- Rear access to a chamber with UV-C lamps and an air filter. Closed, it must pass neither light nor air; opened, it must cut the lamps' supply.
- Datum: the deck that the chamber stands on, and the chamber's middle.
- Opening: 202 mm wide, 165 mm high, with a frame out to ±121 mm at the sides. At the top the lid's flange hangs 10.5 mm into it and bears the door's seal; at the bottom the filter's end seals against the door.
- M4 nuts in the frame at ±113 mm, 25 and 140 mm up, with 2 mm spacer rings.
- 3 mm foam seals, on the door and on the filter's end, are squeezed to 2 mm.
- Interlock tongue: on the chamber side, 128 mm to the right as seen from the robot's front; two M3 threads, 12 mm above and below a height of 89 mm.
- Two posts stand from 9.5 mm behind the door's outer face. Their feet and tabs reach in to 124 mm from the middle; between 47 and 118 mm up they are open out to 141.5 mm.
- Suction: 360 Pa at most.
- 60 a year. Opened at each lamp or filter change.

Foam seals only where it is squeezed evenly, so this door has to stay flat between four screws. The suction is no help or harm: 360 Pa on 0.033 m² is 12 N.

I make it from 1.5 mm 5052 sheet, laser cut and bent. Metal stops UV-C fully and doesn't age in it, as many plastics do. The sheet covers the frame at 242 x 165 mm. Top and bottom edges turn outward as 15 mm flanges, away from the foam, and stiffen the door across its width, where the screws are far apart. Its sides stay at 121 mm, so the flanges pass the posts with 3 mm to spare.

An ear, 40 mm high, runs out to 136 mm on one side and carries the interlock's tongue. The tongue so leaves its switch as the door comes off, and nobody can forget it. The ear is flat and lies in front of the post. As the door is drawn off, it passes between the post's tabs, with 5.5 mm to spare at its end. Screw holes are 4.5 mm, and 3.4 mm for the tongue.

CAD program (build123d, mm):

```python
"""Chamber door. A channel, whose flanges keep it flat against its seals; an ear carries the interlock's tongue.
Drawn lying flat: y is the height above the deck, and z points from the door's outer face into the chamber."""

from build123d import *

SIDES = (-1, 1)
CLEAR = {3: 3.4, 4: 4.5, 5: 5.5, 6: 6.6, 10: 10.5}
UPPER_Z = 325
DUCT_X = 101
DUCT_TOP = 490
DUCT_T = 1.5
DUCT_FLANGE = 20
DUCT_SCREW = 113
DUCT_SCREW_Z = (350, 465)
UNIT_Z = 414
DOOR_FLANGE = 15
DOOR_EAR = (136, 40)
KEY_X = 128
KEY_SCREW = 12


def through(d, places, reach=12):
    """Holes through a wall that lies within reach of each place."""
    with Locations(*places):
        Cylinder(d / 2, 2 * reach, mode=Mode.SUBTRACT)


def corners_at(sketch, points):
    return [sketch.vertices().sort_by_distance((*p, 0))[0] for p in points]


def bent(path, t):
    """The section of a strip that lies to the left of path, with bends of one thickness' inside radius."""
    points = [Vector(p) for p in path]
    ways = [(b - a).normalized() for a, b in zip(points, points[1:])]
    lefts = [Vector(-w.Y, w.X) for w in ways]
    mitres = [lefts[0], *((a + b) / (1 + a.dot(b)) for a, b in zip(lefts, lefts[1:])), lefts[-1]]
    others = [p + m * t for p, m in zip(points, mitres)]
    with BuildSketch() as section:
        Polygon(*[(p.X, p.Y) for p in points + others[::-1]], align=None)
        for k in range(1, len(points) - 1):
            inside, outside = (others[k], points[k]) if ways[k - 1].cross(ways[k]).Z > 0 else (points[k], others[k])
            fillet(corners_at(section, [(outside.X, outside.Y)]), 2 * t)
            fillet(corners_at(section, [(inside.X, inside.Y)]), t)
    return section.sketch


WALL_HALF, WALL_HIGH = DUCT_X + DUCT_FLANGE, DUCT_TOP - UPPER_Z
WALL_HOLES = [Pos(s * DUCT_SCREW, z - UPPER_Z) for s in SIDES for z in DUCT_SCREW_Z]

with BuildPart() as part:
    section = bent([(WALL_HIGH, DUCT_T - DOOR_FLANGE), (WALL_HIGH, DUCT_T), (0, DUCT_T), (0, DUCT_T - DOOR_FLANGE)], DUCT_T)
    extrude(Plane.YZ * section, amount=WALL_HALF, both=True)
    with BuildSketch():
        with Locations((0, UNIT_Z - UPPER_Z)):
            RectangleRounded(*DOOR_EAR, 3, align=(Align.MIN, Align.CENTER))
    extrude(amount=DUCT_T)
    through(CLEAR[4], WALL_HOLES, 3)
    through(CLEAR[3], [Pos(KEY_X, UNIT_Z - UPPER_Z + s * KEY_SCREW) for s in SIDES], 3)

result = part.part
```
